In each pole of a 200 A breaker, an arm carries the moving contact. A heavy fault may throw it open.

Distances are from the arm's pivot axis.

- Pivot: a 4 mm rod, in a crossbar slot 5.4 mm wide.
- Contact: a silver alloy block 5 × 10 × 2 mm, centred 53 mm out. Its back lies 4 mm below the axis.
- A braid, 16 × 3 mm, brings 200 A continuously to an end face 10 mm behind the axis.
- A spring pushes backward through a flat round cap, 9.4 mm across, centred 12 mm below the axis. The cap's face stands 4.5 mm behind the axis at rest. Force 74 N at first touch, where the contact needs at least 15 N.
- The arm swings up to 19.4° against this spring and must not strike the cap's rim.
- The tip may reach 62 mm out.
- 60,000 a year.

This is a conductor first, so it is copper, blanked from 5 mm strip. Most of its length is 12 mm high: 60 mm² and 3.3 A/mm². Beside the pivot bore about 37 mm² remain, or 5.4 A/mm², but only over a few millimetres.

A heel reaches down to the spring cap and touches it 11.3 mm below the axis. That gives 74 × 11.3 / 53 = 15.8 N at the contact. The heel is rounded to 2 mm, so it rolls on the cap as the arm swings.

In front of the heel the underside is cut back by about 1 mm. Without this, the arm would run into the cap's rim at 19.4°.

Toward the tip the underside steps up from 7 to 4 mm below the axis, which is the contact's seat. The tail ends in a flat face for the braid. The bore is drilled and reamed to 4.1 mm, to turn freely on the rod with 0.1 mm of play.

The part in build123d (millimetres):

```python
"""Contact arm. Turns on the crossbar's own axis, so that it can fly open without it. The spring presses on its heel."""

from build123d import *

ARM_T, ARM_TOP, ARM_UNDER, ARM_TAIL, ARM_TIP = 5, 5, -7, -10, 59
ARM_BACK = ((24.5, ARM_TOP), (ARM_TIP, 4))
ARM_BORE = 4.1
HEEL_AT, HEEL_R, HEEL_RELIEF = (-6.5, -11.3), 2, (3, 1.2)  # the relief passes the spring's cap
ARM_OUTLINE = [(ARM_TAIL, ARM_TOP), (ARM_TAIL, ARM_UNDER, 3), (HEEL_AT[0] - 0.8 * HEEL_R, HEEL_AT[1] - HEEL_R, HEEL_R - 0.1),
               (HEEL_AT[0] + HEEL_R, HEEL_AT[1] - HEEL_R, HEEL_R), (HEEL_AT[0] + HEEL_R, ARM_UNDER + HEEL_RELIEF[1], 1),
               (HEEL_RELIEF[0], ARM_UNDER), (41, ARM_UNDER, 4), (46, -4, 3), (ARM_TIP, -4, 1), (*ARM_BACK[1], 2.5), ARM_BACK[0]]
UP = (Align.CENTER, Align.CENTER, Align.MIN)
CUT = Mode.SUBTRACT


def outline(points):
    """A face inside corner points, rounded where a point has a radius."""
    corners = [p[:2] for p in points]
    if sum(a[0] * b[1] - a[1] * b[0] for a, b in zip(corners, corners[1:] + corners[:1])) < 0:
        corners.reverse()
    with BuildSketch() as sketch:
        Polygon(*corners, align=None)
        for u, v, radius in (p for p in points if len(p) == 3):
            fillet(sketch.vertices().sort_by_distance((u, v, 0))[0], radius)
    return sketch.sketch


def around(middle, width):
    return (middle - width / 2, middle + width / 2)


def prism(sketch, plane, ends, mode=Mode.ADD, taper=0):
    """Extrudes a sketch from one offset of a plane to another."""
    way = 1 if ends[1] > ends[0] else -1
    face = (plane.offset(ends[0]) * sketch).face()
    extrude(face if way > 0 else -face, abs(ends[1] - ends[0]), dir=plane.z_dir * way, taper=taper, mode=mode)


def rounds(plane, places, d, ends, mode=CUT):
    """Round holes, or with Mode.ADD pins, square to a plane."""
    with Locations(*[plane.location * Pos(u, v, min(ends)) for u, v in places]):
        Cylinder(d / 2, abs(ends[1] - ends[0]), align=UP, mode=mode)


with BuildPart() as arm:
    prism(outline(ARM_OUTLINE), Plane.YZ, around(0, ARM_T))
    rounds(Plane.YZ, [(0, 0)], ARM_BORE, around(0, ARM_T))

result = arm.part
```
